This hub joins the column of a drone's lifebuoy dropper to three legs and an actuator. Its underside on the column's axis is the datum. Above stands a rectangular tube, 38.1 × 50.8 mm with 1.2 mm walls, its foot at z = 18; two M4 screws at (-14.5, -18) and (14.5, 18) rise through it to a clamp. Below hangs a servo in a 40.4 × 20 mm case, centred at y = -10.1, on four M3 screws at x = ±5, y = 14.65 and -34.85. Between its ears and the hub stands a hood 40 mm high, 57 × 24 mm outside and 41.2 × 20.8 mm inside. The servo's cable goes up into the tube. Truss arms 16 mm thick leave at 90, 210 and 330 degrees, halved to 8 mm inside a radius of 83 mm, where they keep their anticlockwise half as seen from above, with an M4 screw across each at radius 73, z = 9.5. A hard landing may put 308 N on one leg at radius 146. It lives in spray; 200 a year.

One leg may take the dropper's whole share of a landing, so the lugs set the section. A lug 8 mm thick and 19 high has a modulus of 8 × 19² / 6 = 481 mm³. Where it leaves the hub the lever is about 119 mm: 37 N m gives 76 MPa, well under 6061's 240. I mill the star from plate and anodise it.

Each lug fills the missing half of its arm, so the joint stays 16 mm thick. Its square end stands against the arm's shoulder and stops the arm turning about its single screw.

The hub is 46 × 70 mm, set 6 mm toward the servo's long end. The tube stands in a recess 1 mm deep. Pockets 16 mm deep from above and below lighten the hub and leave floors of 2 to 3 mm. Where they overlap they open into each other, which makes the cable's passage. The long M4 screws have their heads sunk 13 mm from below.

CAD program (build123d, mm):

```python
"""Dropper star. The hub under the neck, with a half-lap lug for each truss arm. It is hollow inside the neck and inside the
servo's hood; the servo's lead passes where the two pockets meet."""

from build123d import *

def facing(point, normal):
    """The mouth of a hole or the seat of a screw: at point, with z along the outward normal."""
    return Location(Plane(point, z_dir=normal))


def corners(x, y):
    return [(x, y), (-x, y), (-x, -y), (x, -y)]


UP, DOWN = (0, 0, 1), (0, 0, -1)
HANGING = (Align.CENTER, Align.CENTER, Align.MAX)
PITCH = {2.5: 0.45, 3: 0.5, 4: 0.7, 5: 0.8, 8: 1.25}  # ISO coarse threads
CLEAR = {2.2: 2.4, 2.5: 2.7, 3: 3.4, 4: 4.5, 5: 5.5}
SERVO_L = 40.4
SERVO_MID = -10.1
SERVO_HOLES = [(SERVO_MID + x, y) for x, y in corners(24.75, 5)]
CLAMP_W = 38.1
CLAMP_L = 50.8
CLAMP_HOLES = [(-14.5, -18), (14.5, 18)]
CLAW_ANGLES = (90, 210, 330)
STAR_Z, STAR_T, STAR_REACH, STAR_HUB, STAR_HUB_Y = 258, 19, 83, (46, 70), -6
STAR_RECESS = 1
STAR_COUNTERBORE = 13
STAR_THREAD = 9
NECK_R = 3
NECK_POCKET, HOOD_POCKET, STAR_POCKET_DEPTH = (32, 20.2, 5.5), (18, SERVO_L, 5.5), 16  # width, length, radius
TRUSS_T = 16
WHEEL_AT = (73, 267.5)


def bore(d, depth):
    """A flat-bottomed hole under each current location."""
    Cylinder(d / 2, depth, align=HANGING, mode=Mode.SUBTRACT)


def tapped(m, depth):
    """A blind thread under each current location, drilled three pitches deeper."""
    bore(m, depth)
    bore(m - PITCH[m], depth + 3 * PITCH[m])


def on_level(points, z, normal=UP):
    return [facing((x, y, z), normal) for x, y in points]


STAR_SERVO_HOLES = [(y, x) for x, y in SERVO_HOLES]
STAR_LUG_HOLES = [Rot(0, 0, a) * facing((WHEEL_AT[0], 0, WHEEL_AT[1] - STAR_Z), (0, 1, 0)) for a in CLAW_ANGLES]

with BuildPart() as star:
    with BuildSketch() as plan:
        with Locations((0, STAR_HUB_Y)):
            RectangleRounded(*STAR_HUB, 5)
        hub_corners = plan.vertices()
        with PolarLocations(0, len(CLAW_ANGLES), CLAW_ANGLES[0]):
            Rectangle(STAR_REACH, TRUSS_T / 2, align=(Align.MIN, Align.MAX))
        fillet([v for v in plan.vertices() if Vector(v).length < STAR_REACH / 2
                and all((Vector(v) - Vector(c)).length > 0.1 for c in hub_corners)], 5.5)
    extrude(amount=STAR_T)
    with BuildSketch(Plane.XY.offset(STAR_T)):
        RectangleRounded(CLAMP_W + 0.4, CLAMP_L + 0.4, NECK_R + 0.3)
    extrude(amount=-STAR_RECESS, mode=Mode.SUBTRACT)
    with BuildSketch(Plane.XY.offset(STAR_T)):
        RectangleRounded(*NECK_POCKET)
    extrude(amount=-STAR_POCKET_DEPTH, mode=Mode.SUBTRACT)
    with BuildSketch(Plane((0, SERVO_MID, 0))):
        RectangleRounded(*HOOD_POCKET)
    extrude(amount=STAR_POCKET_DEPTH, mode=Mode.SUBTRACT)
    with Locations(*on_level(CLAMP_HOLES, 0, DOWN)):
        CounterBoreHole(CLEAR[4] / 2, 4, STAR_COUNTERBORE)
    with Locations(*on_level(STAR_SERVO_HOLES, 0, DOWN)):
        tapped(3, STAR_THREAD)
    with Locations(*STAR_LUG_HOLES):
        bore(4, TRUSS_T / 2)

result = star.part
```
